A three-pole motor plug on a farm drone is washed with strong water jets. Water between its poles would bridge up to 78.3 V. A seal is needed between the plug and its socket.

- Three pins, 8 mm in diameter, stand on an arc of 61.8 mm radius, 14.5° apart.
- The two flat faces stop 1.0 mm apart when the plug is screwed home.
- Round each pin, the socket's face has an opening 9.4 mm across; outside that it is flat to a diameter of 13 mm. The plug's face is flat over a wider area.
- Only two M3 screws close the joint, both on one side of the arc, so the seal must press softly.
- The seal is fitted over the pins by hand, and renewed when the plug is serviced.
- 20,000 a year, from -10 to 40 °C.

Two small screws on one side cannot squeeze a firm rubber evenly, so the seal is closed-cell silicone foam. It is cut from sheet with a steel-rule die, which is cheap and needs no mould.

The sheet is 1.5 mm thick. In the 1.0 mm gap it is squeezed by 33%, enough to follow small errors in the moulded faces without pushing them apart.

The outline is one curved strip, 13 mm wide with round ends. One piece for all three poles is quicker to fit than three rings, and covers the plug's face between the poles as well. The holes are 8 mm, the size of the pins, so the pins locate the gasket. Round each opening in the socket a band (13 - 9.4)/2 = 1.8 mm wide does the sealing. Between two holes 7.6 mm of foam remains, but beside each hole only (13 - 8)/2 = 2.5 mm on either side. There the strip can tear if it is pulled off by one end, so it is eased off pin by pin, and any scrap is wiped from the faces before the new one goes on.

CAD program (FreeCAD, mm):

```python
"""Plug gasket."""

import math
import FreeCAD as App
import Part
from FreeCAD import Vector

TROUGH_IN = 55
TROUGH_OUT = 68.6
BULLET_R = (TROUGH_IN + TROUGH_OUT) / 2
BULLET_ANGLES = (220.5, 206, 191.5)
BULLET_PIN = 8
TOWER_D = 13.4
PLUG_GASKET_SHEET = 1.5


def polar(radius, angle):
    return Vector(radius * math.cos(math.radians(angle)), radius * math.sin(math.radians(angle)), 0)


BULLETS = [polar(BULLET_R, a) for a in BULLET_ANGLES]


def bullet_row(width):
    """The arc that the three contacts stand on."""
    start, end = min(BULLET_ANGLES), max(BULLET_ANGLES)
    middle = (start + end) / 2
    r_in, r_out = BULLET_R - width / 2, BULLET_R + width / 2
    start_tip = polar(BULLET_R, start) + polar(width / 2, start - 90)
    end_tip = polar(BULLET_R, end) + polar(width / 2, end + 90)
    arcs = [
        Part.Arc(polar(r_out, start), polar(r_out, middle), polar(r_out, end)),
        Part.Arc(polar(r_out, end), end_tip, polar(r_in, end)),
        Part.Arc(polar(r_in, end), polar(r_in, middle), polar(r_in, start)),
        Part.Arc(polar(r_in, start), start_tip, polar(r_out, start)),
    ]
    return Part.Face(Part.Wire([a.toShape() for a in arcs]))


gasket = bullet_row(TOWER_D - 0.4).extrude(Vector(0, 0, PLUG_GASKET_SHEET))
holes = [Part.makeCylinder(BULLET_PIN / 2, PLUG_GASKET_SHEET + 2, p - Vector(0, 0, 1)) for p in BULLETS]
gasket = gasket.cut(holes)

result = gasket
Part.show(result)
```
